Behind this door a 6.9 kg battery slides into the rear of a fire robot. Measured from mid-height on the vertical hinge axis, the wall's face lies 15 mm rearward and its opening runs from 34 to 130 mm inboard, 100 mm down to 74 mm up. Two blocks 108 mm apart reach 13 mm inboard, each with a 10 mm pin standing 8 mm proud; a foam seal 9.5 mm thick and 11 mm wide rings the opening and must shut to 6 mm, drawn by one quarter-turn knob in a 14 mm ferrule, 154 mm inboard and 37 mm up, while a pull bar takes two M6 screws 42 and 122 mm inboard, 8 mm down. On a 30 degree climb the battery, whose floor slopes 6 degrees more, leans on the door with 40 N; the door swings past 180 degrees, works in spray and mud, and is made 40 times a year.

One knob has to squeeze foam on all four sides, so stiffness decides the sheet. I use 5052-H32, 4.76 mm thick, laser-cut and bent. The next sheet down, 3.04 mm, would bow (4.76 / 3.04)³ = 3.8 times as far.

The leaf is 152 × 228 mm and covers the whole seal. Its inner face stands 21 mm behind the hinge axis, which leaves the foam its 6 mm. It stops 15.8 mm inboard of the axis and so clears the blocks by 2.8 mm.

Only a narrow neck passes between the blocks. There two ears fold forward to the pins, round a 7 mm inside radius. They measure 107 mm over their outsides, with 0.5 mm of play at each block, and their 10.3 mm holes turn freely. The ferrule and bar holes are cut with the outline.

CAD program (CadQuery, mm):

```python
"""Right battery door."""

import cadquery as cq

T5 = 4.76
BEND = {T5: 7}  # inside bend radius of each
CLEAR = {3: 3.4, 4: 4.5, 5: 5.5, 6: 6.6, 8: 9, 10: 11, 12: 13}
HULL_Y = 274
REAR_X = 460
PACK_Y = 210
BLOCK_X = (358, 458)
HINGE_Z = (258, 428)
HINGE_HIGH = 62
HINGE_THICK = 26
HINGE_X, HINGE_Y, HINGE_PIN = BLOCK_X[1] - HINGE_THICK / 2, HULL_Y + T5 + HINGE_THICK / 2, (10, 70)  # the door's knuckle lies between the two blocks
DOOR_Z, DOOR_HALF, KNUCKLE_HALF = sum(HINGE_Z) / 2, 114, (HINGE_Z[1] - HINGE_Z[0] - HINGE_HIGH) / 2 - 0.5
DOOR_THICK = T5
DOOR_GAP = 6
DOOR_X = REAR_X + DOOR_GAP
DOOR_IN = 124
DOOR_OUT = HULL_Y + 2
DOOR_KNOB_Y = 138
DOOR_KNOB_Z = 380
DOOR_EDGE = (DOOR_X + DOOR_THICK - HINGE_X, DOOR_OUT - HINGE_Y)  # right open, this edge lies on the blocks
DOOR_BAR, DOOR_BAR_Z = (80, 45), 335  # span and reach of the bar across each door
FERRULE_D = 14
DOOR_BAR_FEET = [PACK_Y - DOOR_BAR[0] / 2, PACK_Y + DOOR_BAR[0] / 2]


def make_right_battery_door():
    """The hinge is on z, the free edge toward -y; two ears reach forward between the blocks."""
    (face, edge), ear, neck = DOOR_EDGE, 9.5, KNUCKLE_HALF - BEND[DOOR_THICK] - DOOR_THICK
    back, free = face - DOOR_THICK, DOOR_IN - HINGE_Y

    door = (
        cq.Workplane("YZ", origin=(back, (free + edge) / 2, 0))
        .rect(edge - free, 2 * DOOR_HALF)
        .extrude(DOOR_THICK)
        .edges("|X")
        .fillet(6)
        .copyWorkplane(cq.Workplane("YZ", origin=(face, 0, 0)))
        .pushPoints([(DOOR_KNOB_Y - HINGE_Y, DOOR_KNOB_Z - DOOR_Z)])
        .hole(FERRULE_D)
        .copyWorkplane(cq.Workplane("YZ", origin=(face, 0, 0)))
        .pushPoints([(y - HINGE_Y, DOOR_BAR_Z - DOOR_Z) for y in DOOR_BAR_FEET])
        .hole(CLEAR[6])
    )
    tongue = (
        cq.Workplane("YZ", origin=(back, (edge - ear) / 2, 0))
        .rect(-ear - edge, 2 * neck)
        .extrude(DOOR_THICK)
    )

    inside = (
        cq.Workplane("XY")
        .box(back, 2 * ear, 2 * (KNUCKLE_HALF - DOOR_THICK), centered=(False, True, True))
        .edges("|Y and >X")
        .fillet(BEND[DOOR_THICK])
    )
    knuckle = (
        cq.Workplane("XY")
        .box(face, 2 * ear, 2 * KNUCKLE_HALF, centered=(False, True, True))
        .edges("|Y and >X")
        .fillet(BEND[DOOR_THICK] + DOOR_THICK)
        .cut(inside)
    )
    ears = (
        cq.Workplane("XY")
        .pushPoints([(0, 0, KNUCKLE_HALF - DOOR_THICK), (0, 0, -KNUCKLE_HALF)])
        .cylinder(DOOR_THICK, ear, centered=(True, True, False))
    )
    pin = cq.Workplane("XY").circle((HINGE_PIN[0] + 0.3) / 2).extrude(KNUCKLE_HALF, both=True)

    return door.union(tongue).union(knuckle).union(ears).cut(pin)


result = make_right_battery_door()
```
